A robot's cast base has a hand window at its rear, through which fitters reach the cable loop and a drain plug. This part closes the window between services.

- All positions are from the window's middle, on a flat, vertical, milled pad.
- The window is 116 mm wide and 110 mm high.
- Four M6 threads lie at ±68 mm across and ±64 mm up and down.
- The pad is flat to 81 mm on each side, 79 mm above and 82 mm below.
- The window is at shin height: allow for a kick of 500 N in the middle.
- It keeps out hands and dirt. The space behind has other openings, so no seal is asked for.
- Workshop air, some splashing.
- 1,500 a year.

A kick is the only real load, so I start from the thickness. As a strip spanning the window's 110 mm height, the cover sees 500 x 110 / 4 = 13,750 N mm. Only the 116 mm over the window count, as the rest of the width lies on the pad. At 3 mm thick their section modulus is 174 mm³, which gives about 79 MPa, well under the 235 MPa at which S235 yields. A 2 mm sheet would see 178 MPa and more under a toe cap, so I stay with 3 mm.

The outline is 156 x 150 mm. It laps the window by 20 mm all round and stays on the flat of the pad. The four 6.6 mm holes sit in that lap, with at least 5 mm of metal to the window's edge and to the outside. Corners of 8 mm radius leave no points at shin height, and the cut edges are deburred before painting.

A flat blank needs no bends, so laser cutting gives it its whole shape in one step without a tool to pay for. Paint keeps off the rust.

CAD program (build123d, mm):

```python
"""Hatch cover."""

from collections import namedtuple
from build123d import *

Metric = namedtuple("Metric", "pitch clearance head counterbore socket")
METRIC = {3: Metric(0.5, 3.4, 5.5, 6.5, 2.5), 4: Metric(0.7, 4.5, 7, 8, 3), 5: Metric(0.8, 5.5, 8.5, 10, 4), 6: Metric(1, 6.6, 10, 11, 5),
          8: Metric(1.25, 9, 13, 15, 6), 10: Metric(1.5, 11, 16, 18, 8), 12: Metric(1.75, 13.5, 18, 20, 10), 20: Metric(2.5, 22, 30, 42, 17)}
HATCH_COVER = (156, 150, 3)
HATCH_BOLTS = (136, 128)


def corners(width, height, radius=None, at=(0, 0)):
    return [(at[0] + i * width / 2, at[1] + j * height / 2, *([radius] if radius else [])) for i, j in ((1, 1), (-1, 1), (-1, -1), (1, -1))]


size = HATCH_COVER
bolts = HATCH_BOLTS
screw = 6

width, height, thick = size
with BuildPart() as cover:
    with BuildSketch():
        RectangleRounded(width, height, 8)
        with Locations(corners(*bolts)):
            Circle(METRIC[screw].clearance / 2, mode=Mode.SUBTRACT)
    extrude(amount=thick)

result = cover.part
```
